This lid closes the left thigh arm of a knee exoskeleton and holds one hinge bearing. Origin on the knee axis, x rearward, y toward the leg, z up, in mm.

The arm is an open housing, rim at y = 11, x −61 to −15, z −8 to 198. Its front edge slants from (−61, 62) to (−33, −8), and its rear wall is missing from z = 39 to 95. It gets bosses where you want them. The bearing, 12 x 24 x 6, starts at y = 14; ribs turn round the axis below that. The shin's knuckle stops against the arm at z = −8 when the leg is straight; the knee bends 120° from there, and the drive straightens it with up to 46 N m. A hub cap of 54.3 bore seats at y = 22, with M2.5 screws 21 from the axis at 23° and 203°, counted from x toward z. The thigh cuff bears on y = 21, with M5 screws at x −48 and −28, z 142 and 180. It pulls 261 N rearward at y = 99. A 12 mm silencer exhausts at (−27.5, 86). Wet, sweaty use; 150 a year.

The cuff's pull twists the arm with 261 N × 0.099 m = 26 N m, so the lid has to work as the fourth wall of a box, not as a cover. I mill it from 6061 plate in two set-ups, with bearing seat and the dowels' pilot holes in the same one so that the pilots line up with the arm's.

Most of it is 3 mm thick. Nine M4 screws clamp it, and four 4 mm dowels take shear where it gathers; two of them stand at the ends of the gap in the rear wall. Holes milled to size wouldn't go on over them reliably: a 4.00 mm pin has 0.02 mm of play in a 4.02 mm hole, so all four would have to match the arm's within 0.01 mm, closer than two separately milled parts do. So the lid has 3.8 mm pilot holes, and I ask the arm's designer for the same, 8 mm deep. A ground plug in both bearing seats lines the parts up. On the plug alone the lid can still turn in its screws' clearance, by 0.14 mm at the upper pilots, where the reamer takes only 0.09 mm a side; a 3.75 mm pin in one of those holds it within 0.05 mm until the screws are tight. Then I ream the holes together to 3.98 mm, and the lid's alone to 4.02 mm; that lid and arm stay a pair. Above z = 130 it thickens to 10 mm, which gives the cuff's M5 screws full threads. Two pockets from the arm's side leave a 2 mm skin between those threads. Three screw heads there sink 7 mm, below the cuff.

The bearing sits in a 54 mm disc, 23.985 mm bore for a press fit, against a lip of 21 mm bore. A 13 mm hole clears the silencer.

The lid's foot at z = −8 is one edge of the gap that opens in front of the knee as it bends. Nothing on the lid can guard that gap, and 46 N m at 33 mm shuts it on a finger with 1.4 kN. I ask the knuckle's designer for a rubber gaiter with outward pleats, glued across from arm and lid to the knuckle, that spans 59 mm at 120°. It may be 26 mm wide at most, because at full bend it dips between the two bearing discs, which stand 28 mm apart, and it must be too stiff for a finger to push into the gap, as cloth would let it. The lid's slanted front edge is flush with the arm's and stays plain, to glue it on. Until a gaiter is fitted, and has kept a rod as thick as a finger out, the gap is unguarded and nobody may wear the brace.

The model, in CadQuery:

```python
"""Left arm lid."""

import cadquery as cq

CLEAR = {2: 2.2, 2.5: 2.8, 3: 3.4, 4: 4.5, 5: 5.5}
LEAD_IN = 0.4
SEAT = 15  # the arm's rear face stands this far in front of the knee axis
STOP_Z = -8  # arm and knuckle butt here; the gap that opens needs a gaiter, glued on from arm and lid to the knuckle
CHEEK_R, CHEEK_IN, CHEEK_OUT = 27, 14, 22
BEARING_W = 6
BEARING_LIP = 21
BEARING_SEAT = 23.985
DOWEL_PILOT = 3.8  # reamed together with the arm's to 3.98, then the lid's alone to 4.02
CAP_SCREW_R = 21
CAP_SCREW_ANGLE = 23
ARM_FRONT, ARM_TOP, ARM_HALF, ARM_CRANK, ARM_FOOT = -61, 198, 14, 62, -33
ARM_WALL = 2
POCKET_R = 3.3
LID_Y, MOUNT_Y, MOUNT_FOOT = 11, 21, 130
LID_SCREWS = [(-56.5, 108), (-56.5, 68), (-48, 42), (-38.5, 18), (-19.5, 123), (-20, 33)]
LID_TOP_SCREWS, LID_SINK = [(-56, 193), (-20, 193), (-20, 161)], 8  # their heads lie under the thigh cuff, in sinks 8 across
LID_DOWELS = [(-30.5, -3.5), (-56.5, 101), (-19.5, 114), (-20, 24)]  # on both seams, and at both ends of the window in the rear one
MOUNT_SCREWS = [(x, z) for x in (-48, -28) for z in (142, 180)]
LID_POCKETS = [(-59, -26, 148, 174), (-42.5, -33.5, 133, 194)]
EXHAUST_HOLE = 13
HOSE_X = -27.5
AIR_PORT = 86
CAP_TAP = 6.4


def at_y(y):
    """The side view at y: sketches are in x, z, and grow outward."""
    return cq.Workplane("XZ", origin=(0, y, 0))


def make_left_arm_lid():
    plate = (
        at_y(ARM_HALF)
        .polyline([
            (-SEAT, ARM_TOP),
            (ARM_FRONT, ARM_TOP),
            (ARM_FRONT, ARM_CRANK),
            (ARM_FOOT, STOP_Z),
            (-SEAT, STOP_Z),
        ])
        .close()
        .extrude(ARM_HALF - LID_Y)
        .edges(cq.selectors.NearestToPointSelector((ARM_FRONT, (ARM_HALF + LID_Y) / 2, ARM_CRANK)))
        .fillet(25)
    )
    mount = (
        at_y(MOUNT_Y)
        .moveTo((ARM_FRONT - SEAT) / 2, (MOUNT_FOOT + ARM_TOP) / 2)
        .rect(-SEAT - ARM_FRONT, ARM_TOP - MOUNT_FOOT)
        .extrude(MOUNT_Y - ARM_HALF)
    )
    cheek = at_y(CHEEK_OUT).circle(CHEEK_R).extrude(CHEEK_OUT - CHEEK_IN)
    lid = plate.union(mount).edges("|Y and >Z").fillet(4).union(cheek)

    for x0, x1, z0, z1 in LID_POCKETS:
        pocket = (
            at_y(MOUNT_Y - ARM_WALL)
            .moveTo((x0 + x1) / 2, (z0 + z1) / 2)
            .rect(x1 - x0, z1 - z0)
            .extrude(MOUNT_Y)
            .edges("|Y")
            .fillet(POCKET_R)
        )
        lid = lid.cut(pocket)

    return (
        lid
        # bearing seat
        .copyWorkplane(at_y(CHEEK_IN))
        .pushPoints([(0, 0)])
        .cskHole(BEARING_SEAT, BEARING_SEAT + 2 * LEAD_IN, 90, depth=BEARING_W)
        .copyWorkplane(at_y(CHEEK_IN))
        .pushPoints([(0, 0)])
        .hole(BEARING_LIP)
        # exhaust
        .copyWorkplane(at_y(LID_Y))
        .pushPoints([(HOSE_X, AIR_PORT)])
        .hole(EXHAUST_HOLE)
        # lid screws and the sinks of the top ones
        .copyWorkplane(at_y(LID_Y))
        .pushPoints(LID_SCREWS + LID_TOP_SCREWS)
        .hole(CLEAR[4])
        .copyWorkplane(at_y(MOUNT_Y))
        .pushPoints(LID_TOP_SCREWS)
        .circle(LID_SINK / 2)
        .cutBlind(MOUNT_Y - ARM_HALF)
        # dowels
        .copyWorkplane(at_y(LID_Y))
        .pushPoints(LID_DOWELS)
        .cskHole(DOWEL_PILOT, DOWEL_PILOT + 2 * LEAD_IN, 90, depth=ARM_HALF - LID_Y)
        # mount screws
        .copyWorkplane(at_y(LID_Y))
        .pushPoints(MOUNT_SCREWS)
        .hole(5)
        # cap screws
        .copyWorkplane(at_y(CHEEK_OUT))
        .polarArray(CAP_SCREW_R, CAP_SCREW_ANGLE, 360, 2)
        .circle(2.5 / 2)
        .cutBlind(CAP_TAP)
    )


result = make_left_arm_lid()
```
